We need the middle of a micro servo's case, carrying motor, gears and sensor, 20,000 a year. Datum: middle of the base, z up, mm.

- Outline 23 × 12. Cup below z 8.8, opening 21.4 × 10.4 R4.2. Cover above z 19.6, opening 22 × 10.4 R5.1 about x 0.1.
- Motor Ø12, x -4.94, face z 18.3, nose Ø3.4; its pinion ends at z 19.4.
- Gear pins: Ø1.2 at x -0.14, Ø1 at x -5.95.
- Wheels: Ø7.8 from z 18.85, recessed Ø4 up to z 19.85, and Ø9.5 from z 21.25 on the first pin; Ø9.5 from z 20.55 on the second.
- Output x 6: bearing Ø6 × 2.3 from z 16.3; gear underside z 22.35, its peg 1.3 × 1.8 at radius 3.55, toward +x at neutral, down to z 21.05, stopping at ±94°.
- Sensor Ø8, z 12.9 to 15.7; M1.4 screws at x 2.1, y ±3.4.
- Case screws M1.4 at ±10.4, ±4.9.
- Lead grommet's flange: x 9.4 to 10.7, 6.8 wide, up to z 9.8.

Stall loads: bearing 82 N, larger pin 60 N, peg 172 N.

Seats for bearing and pins must hold their centres under load and lead motor heat away, so I mill the piece from 6061-T6 and cut these seats in one clamping.

A 12.1 mm motor bore breaks through a 12 mm body. I open it into windows 3.6 mm wide, which removes wall thinner than 0.22 mm. The motor is centred by its nose in a 3.42 mm well, not by its can.

The smaller pin stands almost over the motor axis, so a bridge spans the motor pinion and gives that pin a seat 1 mm long. The larger pin gets 1.55 mm, through a boss. Both seats are 0.02 mm under the pin.

The deck rises into the cover as a spigot with 0.01 mm a side. Under the output gear it becomes a block with an arc recess 1.6 mm wide, whose ends stop the peg. Two lips, 0.8 mm deep, locate the cup. A slot at the lower seam takes the grommet's flange.

The model, in FreeCAD:

```python
"""Middle case."""

import math
import FreeCAD as App
import Part
from FreeCAD import Vector

CASE_L, CASE_W, CASE_H, CORNER_R = 23, 12, 27.6, 0.7
LOWER_SEAM, UPPER_SEAM = 8.8, 19.6
SEAM_EDGE = 0.1
LEAD_IN = 0.2
SCREW_PITCH_X, SCREW_PITCH_Y = 20.8, 9.8
WINDOW_W = 3.6
WINDOW_TOP = 18.3
GEAR_ROOM, GEAR_ROOM_X = (22, 10.4, 5.1), 0.1  # length, width and corner radius; the cover's own bearing, 10 mm across, passes its round end
CUP_ROOM = (21.4, 10.4, 4.2)
SENSOR_ROOM, SENSOR_ROOM_X = (14, 9.4, 3.7), 3.2
SPIGOT_PLAY, LIP_PLAY = 0.01, 0.03  # a side: the deck's spigot pilots the cover onto the gear pins; the lips locate the cup
LIP_H, LIP_FROM, LIP_TO = 0.8, 0.5, 9  # lips of the middle case that enter the cup
SCREW_D = 1.4
SCREW_CLEAR = 1.5
TAP_DRILL = 1.1
THREAD_DEPTH, DRILL_DEPTH = 2.5, 3.3
MODULE = 0.3
PRESSURE_ANGLE = 20


def involute(angle):
    return math.tan(angle) - angle


def centres(small, large):
    """Working centre distance of two shifted gears."""
    teeth, pressure = small[0] + large[0], math.radians(PRESSURE_ANGLE)
    working, goal = pressure, involute(pressure) + 2 * math.tan(pressure) * (small[1] + large[1]) / teeth
    for _ in range(6):
        working -= (involute(working) - goal) / math.tan(working) ** 2
    return MODULE * teeth / 2 * math.cos(pressure) / math.cos(working)


# gears: teeth, shift
MOTOR_PINION, FIRST_WHEEL = (7, 0.55), (25, -0.55)
PINION = (8, 0.6)
THIRD_WHEEL = (30, -0.2)
THIRD_PINION, OUTPUT_GEAR = (9, 0.7), (31, -0.2)
CENTRE_PIN_D = 1.2
SIDE_PIN_D = 1
GUIDE_PLAY = 0.02
PRESS, BEARING_PRESS = 0.02, 0.01  # interference of pins and motor pinion; of the outer rings (N7)
OUTPUT_X = 6
CENTRE_X = OUTPUT_X - centres(THIRD_PINION, OUTPUT_GEAR)
SIDE_X = CENTRE_X - centres(PINION, THIRD_WHEEL)
MOTOR_X = CENTRE_X - centres(MOTOR_PINION, FIRST_WHEEL)
GAP = 0.1
FACE_GAP = 0.15
WHEEL_GAP = 0.2
FIRST_FACE = 0.55
SECOND_FACE = 0.5
THIRD_FACE = 0.9
WELL_WEB, BRIDGE_T = 0.4, 1
WELL_FLOOR = WINDOW_TOP + WELL_WEB
FIRST_Z = WELL_FLOOR + FACE_GAP
BRIDGE_UNDER = FIRST_Z + FIRST_FACE + FACE_GAP
SECOND_Z = BRIDGE_UNDER + BRIDGE_T
DECK_TOP = SECOND_Z - WHEEL_GAP
THIRD_Z = SECOND_Z + SECOND_FACE + WHEEL_GAP
OUTPUT_Z = THIRD_Z + THIRD_FACE + WHEEL_GAP
CENTRE_BOSS_D = 3.6
SIDE_BOSS_D = 2.2
DISH_DEPTH = 1
FIRST_PINION_Z = FIRST_Z + DISH_DEPTH
PIN_SEATS = [(CENTRE_X, CENTRE_PIN_D - PRESS, FIRST_PINION_Z, WINDOW_TOP), (SIDE_X, SIDE_PIN_D - PRESS, SECOND_Z, BRIDGE_UNDER)]  # x, diameter, mouth, end
FIRST_WELL_D, WHEEL_CLEAR_D = 8.2, 9.9
STOP_ANGLE = 94
STOP_R, PEG_W, PEG_H, PEG_ARC, STOP_SLOT_W = 3.55, 1.3, 1.3, 4, 1.6
STOP_BLOCK_X, STOP_BLOCK_TOP, STOP_FLOOR = 2, OUTPUT_Z - WHEEL_GAP, OUTPUT_Z - PEG_H - 2 * GAP
STOP_SLOT_ARC = STOP_ANGLE + PEG_ARC - math.degrees((STOP_SLOT_W - PEG_W) / 2 / STOP_R)
LOWER_BEARING = (2, 6, 2.3)
LOWER_SEAT_D = LOWER_BEARING[1] - BEARING_PRESS
LOWER_BEARING_Z = WELL_FLOOR - GAP - LOWER_BEARING[2]
BEARING_WELL_D = 6.3
LOWER_RELIEF_D = 4.6
MOTOR_BORE = 12.1
MOTOR_NOSE_D = 3.4
PINION_WELL_D = MOTOR_NOSE_D + GUIDE_PLAY  # it pilots the motor by its bearing nose; adhesive fills the gap round the can
SENSOR_H = 2.8
SENSOR_Z = 12.9
SENSOR_SEAT_D = 8.2
SENSOR_SEAT_TOP = SENSOR_Z + SENSOR_H + GAP
SENSOR_LUGS = [(-3.9, 3.4), (-3.9, -3.4)]
NECK_L = (CASE_L - CUP_ROOM[0]) / 2
KEEPER = 1
KEEPER_SLOT = (7.4, 1.5)
KEEPER_SLOT_X = CASE_L / 2 - NECK_L - KEEPER_SLOT[1] / 2
SCREWS = [(sx * SCREW_PITCH_X / 2, sy * SCREW_PITCH_Y / 2) for sx, sy in ((-1, -1), (1, -1), (1, 1), (-1, 1))]
SENSOR_SCREWS = [(OUTPUT_X + x, y) for x, y in SENSOR_LUGS]


def inset(outline, by):
    """A rounded rectangle, smaller by so much a side."""
    length, width, radius = outline
    return length - 2 * by, width - 2 * by, radius - by


def polar(centre, r, angle):
    """The point at radius r and angle (degrees) about a centre."""
    return centre + Vector(r * math.cos(math.radians(angle)), r * math.sin(math.radians(angle)), 0)


def prism(edges, height):
    """A closed outline, extruded upwards."""
    return Part.Face(Part.Wire(edges)).extrude(Vector(0, 0, height))


def rounded_block(outline, x, bottom, top):
    """A block on a rounded rectangle centred at x."""
    length, width, radius = outline
    corners = [Vector(x + sx * (length / 2 - radius), sy * (width / 2 - radius), bottom) for sx, sy in ((1, 1), (-1, 1), (-1, -1), (1, -1))]
    edges = []
    for i, corner in enumerate(corners):
        start = polar(corner, radius, 90 * i)
        edges.append(Part.makeLine(polar(corners[i - 1], radius, 90 * i), start))
        edges.append(Part.Arc(start, polar(corner, radius, 90 * i + 45), polar(corner, radius, 90 * i + 90)).toShape())
    return prism(edges, top - bottom)


def rim(part, z):
    """The edges of a block that lie at height z."""
    return [e for e in part.Edges if abs(e.CenterOfMass.z - z) < 0.001]


def cylinder(d, x, y, bottom, top):
    """An upright cylinder of diameter d."""
    return Part.makeCylinder(d / 2, top - bottom, Vector(x, y, bottom))


def mouth_edge(d, x, z):
    """The chamfer of a hole of diameter d that opens upwards at height z."""
    return Part.makeCone(d / 2, d / 2 + SEAM_EDGE, SEAM_EDGE, Vector(x, 0, z - SEAM_EDGE))


lips = rounded_block(inset(CUP_ROOM, LIP_PLAY), 0, LOWER_SEAM - LIP_H, LOWER_SEAM)
lips = lips.makeChamfer(LEAD_IN, rim(lips, LOWER_SEAM - LIP_H))
lips = lips.common(Part.makeBox(LIP_TO - LIP_FROM, CASE_W, 4 * LIP_H, Vector(LIP_FROM, -CASE_W / 2, LOWER_SEAM - 2 * LIP_H)))

stop_block = rounded_block(inset(GEAR_ROOM, SPIGOT_PLAY), GEAR_ROOM_X, UPPER_SEAM, STOP_BLOCK_TOP)
stop_block = stop_block.makeChamfer(LEAD_IN, rim(stop_block, STOP_BLOCK_TOP))
stop_block = stop_block.common(Part.makeBox(CASE_L, CASE_W, CASE_H, Vector(STOP_BLOCK_X, -CASE_W / 2, 0)))

case = rounded_block((CASE_L, CASE_W, CORNER_R), 0, LOWER_SEAM, UPPER_SEAM)
case = case.makeChamfer(SEAM_EDGE, rim(case, LOWER_SEAM) + rim(case, UPPER_SEAM))
case = case.fuse(lips)

# the gear deck is the cover's spigot
deck = rounded_block(inset(GEAR_ROOM, SPIGOT_PLAY), GEAR_ROOM_X, UPPER_SEAM, DECK_TOP)
deck = deck.makeChamfer(LEAD_IN, rim(deck, DECK_TOP))
case = case.fuse(deck)

# under the output gear it rises to a block with the arc recess for the stop peg
case = case.fuse(stop_block).removeSplitter()
centre = Vector(OUTPUT_X, 0, STOP_FLOOR)
inner, outer = STOP_R - STOP_SLOT_W / 2, STOP_R + STOP_SLOT_W / 2
first_end, last_end = polar(centre, STOP_R, -STOP_SLOT_ARC), polar(centre, STOP_R, STOP_SLOT_ARC)
outer_first, outer_last = polar(centre, outer, -STOP_SLOT_ARC), polar(centre, outer, STOP_SLOT_ARC)
inner_first, inner_last = polar(centre, inner, -STOP_SLOT_ARC), polar(centre, inner, STOP_SLOT_ARC)
stop_slot = prism([
    Part.Arc(outer_first, polar(centre, outer, 0), outer_last).toShape(),
    Part.Arc(outer_last, polar(last_end, STOP_SLOT_W / 2, STOP_SLOT_ARC + 90), inner_last).toShape(),
    Part.Arc(inner_last, polar(centre, inner, 0), inner_first).toShape(),
    Part.Arc(inner_first, polar(first_end, STOP_SLOT_W / 2, -STOP_SLOT_ARC - 90), outer_first).toShape(),
], STOP_BLOCK_TOP - STOP_FLOOR)
case = case.cut(stop_slot)

# room for the third wheel, well for the first
for d, floor in ((WHEEL_CLEAR_D, DECK_TOP), (FIRST_WELL_D, WELL_FLOOR)):
    case = case.cut(cylinder(d, CENTRE_X, 0, floor, CASE_H))

# bosses of the gear pins
for x, d, floor, top in ((CENTRE_X, CENTRE_BOSS_D, WELL_FLOOR, FIRST_PINION_Z), (SIDE_X, SIDE_BOSS_D, DECK_TOP, SECOND_Z)):
    case = case.fuse(cylinder(d, x, 0, floor, top))
case = case.removeSplitter()

# seat of the lower bearing
case = case.cut(cylinder(BEARING_WELL_D, OUTPUT_X, 0, WELL_FLOOR, CASE_H))
case = case.cut(cylinder(LOWER_SEAT_D, OUTPUT_X, 0, LOWER_BEARING_Z, CASE_H))
case = case.cut(cylinder(LOWER_RELIEF_D, OUTPUT_X, 0, 0, CASE_H))
case = case.cut(mouth_edge(LOWER_SEAT_D, OUTPUT_X, WELL_FLOOR))

# motor bore, windows, and the well under the bridge for the motor's nose and pinion
case = case.cut(cylinder(MOTOR_BORE, MOTOR_X, 0, 0, WINDOW_TOP))
case = case.cut(Part.makeBox(WINDOW_W, 2 * CASE_W, WINDOW_TOP, Vector(MOTOR_X - WINDOW_W / 2, -CASE_W, 0)))
case = case.removeSplitter()
case = case.cut(cylinder(PINION_WELL_D, MOTOR_X, 0, 0, BRIDGE_UNDER))
case = case.cut(Part.makeCone(PINION_WELL_D / 2 + SEAM_EDGE, PINION_WELL_D / 2, SEAM_EDGE, Vector(MOTOR_X, 0, WINDOW_TOP)))

# sensor room and seat
case = case.cut(rounded_block(SENSOR_ROOM, SENSOR_ROOM_X, 0, SENSOR_Z))
case = case.cut(cylinder(SENSOR_SEAT_D, OUTPUT_X, 0, 0, SENSOR_SEAT_TOP))
for x, y in SENSOR_SCREWS:
    case = case.cut(cylinder(SCREW_D, x, y, SENSOR_Z, SENSOR_Z + THREAD_DEPTH))
    case = case.cut(cylinder(TAP_DRILL, x, y, SENSOR_Z, SENSOR_Z + DRILL_DEPTH))
for x, y in SCREWS:
    case = case.cut(cylinder(SCREW_CLEAR, x, y, 0, CASE_H))

# slot for the grommet's inner flange
r = KEEPER_SLOT[1] / 2
upper = Vector(KEEPER_SLOT_X, KEEPER_SLOT[0] / 2 - r, LOWER_SEAM)
lower = Vector(KEEPER_SLOT_X, r - KEEPER_SLOT[0] / 2, LOWER_SEAM)
keeper_slot = prism([
    Part.makeLine(polar(lower, r, 0), polar(upper, r, 0)),
    Part.Arc(polar(upper, r, 0), polar(upper, r, 90), polar(upper, r, 180)).toShape(),
    Part.makeLine(polar(upper, r, 180), polar(lower, r, 180)),
    Part.Arc(polar(lower, r, 180), polar(lower, r, 270), polar(lower, r, 0)).toShape(),
], KEEPER + GAP)
case = case.cut(keeper_slot)

# seats of the gear pins
for x, d, mouth, end in PIN_SEATS:
    case = case.cut(cylinder(d, x, 0, end, mouth))
    case = case.cut(mouth_edge(d, x, mouth))

result = case.removeSplitter()
Part.show(result)
```
